Behind the plastic front of a drive tray, a screen must pass 0.5 l/s of air through openings no more than 5 mm across and earth the tray to a face 16.6 mm above its underside. Take the underside, the centre line and the front plane of the tray's two steel ears as datum. The ears are flat from 28.3 to 34.5 mm either side of centre, with M2 screws at 31.6 mm, 7.6 mm up. The plastic body presses the screen onto them, with up to 240 N on the right. The body's seats lie 0.3 and 16.1 mm up and reach 34.4 mm either side of centre. The lower one ends at a lip 18 mm forward; the upper one runs 20.5 mm forward, but only 18 mm from 31.2 mm right outwards. On the upper seat, barbs 0.3 mm high and 5.2 and 3.4 mm wide stand 19.7 mm left and 13.4 mm right, their holding faces 11.15 and 13.45 mm forward. An M2 screw goes in from above, 29.5 mm right and 4.5 mm forward. The 2.5 mm pivot pin of the lever, which gives the thrust on the right, ends 0.05 mm under the upper seat, 28.6 mm right and 13.7 mm forward. 200,000 a year.

Spring contact, screening and airflow can share one strip: 301 stainless, 0.2 mm thick, stamped in a progressive die and bent into a channel that wraps the body. Its back has 45 vents, 3 mm square with 0.4 mm corners, so 3.9 mm across at most. They open about 400 mm², for a mean air speed of 1.3 m/s.

Four fingers, 4.2 mm wide, rise 0.8 mm to 17.1 mm above the underside, so the earthed face presses them 0.5 mm. With 7.1 mm from root to crest the stress is 1.5 × 190,000 × 0.2 × 0.5 / 7.1² ≈ 565 MPa, which hard strip takes without set. When pressed, the tips dive below the surface, so they do not catch on the way out.

Low lugs widen the back to 34.5 mm from centre, so the thrust reaches the ears right up to their bends. Two windows snap over the barbs, and a dimple sinks the top screw's head.

CAD program (CadQuery, mm):

```python
"""Shield. Vented channel of spring strip, with earthing fingers on top."""

import math
import cadquery as cq

SHEET = 0.8
BEND_R = 0.8 * SHEET
BEND_OUT = BEND_R + SHEET
INSIDE = 70.3  # takes an SFF-8201 drive, 69.85 wide
SIDE_X = INSIDE / 2 + SHEET
FIX_X = 31.6
FIX_Z = 7.6
HEIGHT = 16.4
MID = HEIGHT / 2
FOIL, FOIL_R, SUNK = 0.2, 0.8, 0.1
SHIELD_TOP = HEIGHT - SUNK  # only the fingers stand above the bezel
SHIELD_W, SHIELD_D, NOTCH, FLANGE_R = 68.4, 20.3, (31, 17.8), 0.5
UPPER = [(-SHIELD_W / 2, SHIELD_D), (NOTCH[0], SHIELD_D), NOTCH, (SHIELD_W / 2, NOTCH[1])]  # the flange's free edge
LOWER = [(-SHIELD_W / 2, NOTCH[1]), UPPER[-1]]  # this flange meets the next tray's fingers, and ends behind a lip
VENT, VENT_R, VENT_PITCH, VENT_GRID, VENT_Z = 3, 0.4, 3.8, (15, 3), 8.5
FINGERS, FINGER_W, FINGER_GAP = (-30, -9.7, 5.6, 22.2), 4.2, 0.4
FINGER_ROOT, FINGER_CREST, FINGER_TIP, FINGER_RISE, FINGER_R = 2.4, 9.5, 12.6, 0.8, 2
FINGER_SLOT = (FINGER_ROOT - FINGER_GAP, FINGER_TIP + 2 * FINGER_GAP)
FINGER_LINE = [(FINGER_SLOT[0], 0), (FINGER_ROOT, 0), (FINGER_CREST, FINGER_RISE), (FINGER_TIP, SUNK)]
BARBS = [((-19.7, 7.9), 6.6, 7.2, 0.4), ((13.4, 12.1), 5.8, 3.4, 1.2)]  # their windows: middle, width, length, corner
SLIT_X, SLIT, SLIT_IN = 29.6, (5.6, 0.4), 1.6  # a slit on each side of the upper bend
TOP_SCREW, DIMPLE_D = (29.5, 4.5), 4.1
SHIELD_HOLE = 2.4  # for the screws
LUG_X, LUG_H = SIDE_X - BEND_OUT, 9.6  # lugs pass the lever's thrust to the roots of the ears
PIVOT, PIVOT_HOLE = (28.6, 13.7), 2.8
FACE_Y = 20.5
SEAT = SHIELD_TOP - FOIL


def across(y):
    """The upright plane at y, with x and z as its axes; it faces the rear."""
    return cq.Workplane("XZ", origin=(0, y, 0))


def band(points, width):
    """The outline of a strip of even width along a bent centre line, with sharp corners."""
    angles = [math.atan2(v1 - v0, u1 - u0) for (u0, v0), (u1, v1) in zip(points, points[1:])]
    left, right = [], []
    for (u, v), a, b in zip(points, angles[:1] + angles, angles + angles[-1:]):
        reach = width / 2 / math.cos((b - a) / 2)
        du, dv = -reach * math.sin((a + b) / 2), reach * math.cos((a + b) / 2)
        left.append((u + du, v + dv))
        right.append((u - du, v - dv))
    return left + right[::-1]


def block(inset, radius):
    """A long block with its two rear edges rounded, inset from the outside of the channel."""
    return (
        cq.Workplane(origin=(0, inset, SUNK + inset))
        .box(2 * SHIELD_W, FACE_Y, SHIELD_TOP - SUNK - 2 * inset, centered=(True, False, False))
        .edges("|X and <Y")
        .fillet(radius)
    )


def flange(edge, z):
    """The room for a flange of the shield, by its free edge in plan."""
    return (
        cq.Workplane(origin=(0, 0, z))
        .polyline([*edge, (edge[-1][0], -FOIL), (edge[0][0], -FOIL)])
        .close()
        .extrude(MID)
        .edges("|Z and (not <Y)")
        .fillet(FLANGE_R)
    )


shield = block(0, FOIL_R + FOIL).cut(block(FOIL, FOIL_R))
shield = shield.intersect(flange(LOWER, 0).union(flange(UPPER, MID)))

lugs = cq.Workplane(origin=(0, 0, MID)).box(2 * LUG_X, FOIL, LUG_H, centered=(True, False, True))
shield = shield.union(lugs)

vents = (
    across(FOIL)
    .center(0, VENT_Z)
    .rarray(VENT_PITCH, VENT_PITCH, *VENT_GRID)
    .rect(VENT, VENT)
    .extrude(FOIL)
    .edges("|Y")
    .fillet(VENT_R)
)
fixings = across(FOIL).pushPoints([(-FIX_X, FIX_Z), (FIX_X, FIX_Z)]).circle(SHIELD_HOLE / 2).extrude(FOIL)
rear_slit = across(FOIL).center(SLIT_X, SHIELD_TOP - SLIT_IN).slot2D(*SLIT).extrude(FOIL)
shield = shield.cut(vents).cut(fixings).cut(rear_slit)

# a dimple sinks the screw's head
dimple = cq.Workplane(
    obj=cq.Solid.makeCone(DIMPLE_D / 2, DIMPLE_D / 2 + FOIL, FOIL, cq.Vector(*TOP_SCREW, SEAT - FOIL))
)
shield = shield.union(dimple).cut(dimple.translate((0, 0, FOIL)))

plan = cq.Workplane(origin=(0, 0, SHIELD_TOP))
windows = (
    plan.pushPoints([(x, sum(FINGER_SLOT) / 2) for x in FINGERS])
    .rect(FINGER_W + 2 * FINGER_GAP, FINGER_SLOT[1] - FINGER_SLOT[0])
    .extrude(-2 * FOIL)
)
shield = shield.cut(windows)
for at, width, length, corner in BARBS:
    window = plan.pushPoints([at]).rect(width, length).extrude(-2 * FOIL).edges("|Z").fillet(corner)
    shield = shield.cut(window)
for at, hole in ((PIVOT, PIVOT_HOLE), (TOP_SCREW, SHIELD_HOLE)):
    shield = shield.cut(plan.pushPoints([at]).circle(hole / 2).extrude(-2 * FOIL))
shield = shield.cut(plan.pushPoints([(SLIT_X, SLIT_IN)]).slot2D(*SLIT).extrude(-2 * FOIL))

top = SHIELD_TOP - FOIL / 2
outline = band(FINGER_LINE, FOIL)
finger = cq.Workplane("YZ", origin=(-FINGER_W / 2, 0, top)).polyline(outline).close().extrude(FINGER_W)
# the inside and the outside of the bends at the root and the crest
for corner, radius in ((1, FINGER_R), (5, FINGER_R), (2, FINGER_R + FOIL), (6, FINGER_R + FOIL)):
    y, z = outline[corner]
    finger = finger.edges("|X").edges(cq.selectors.NearestToPointSelector((0, y, top + z))).fillet(radius)
for x in FINGERS:
    shield = shield.union(finger.translate((x, 0, 0)))

result = shield
```
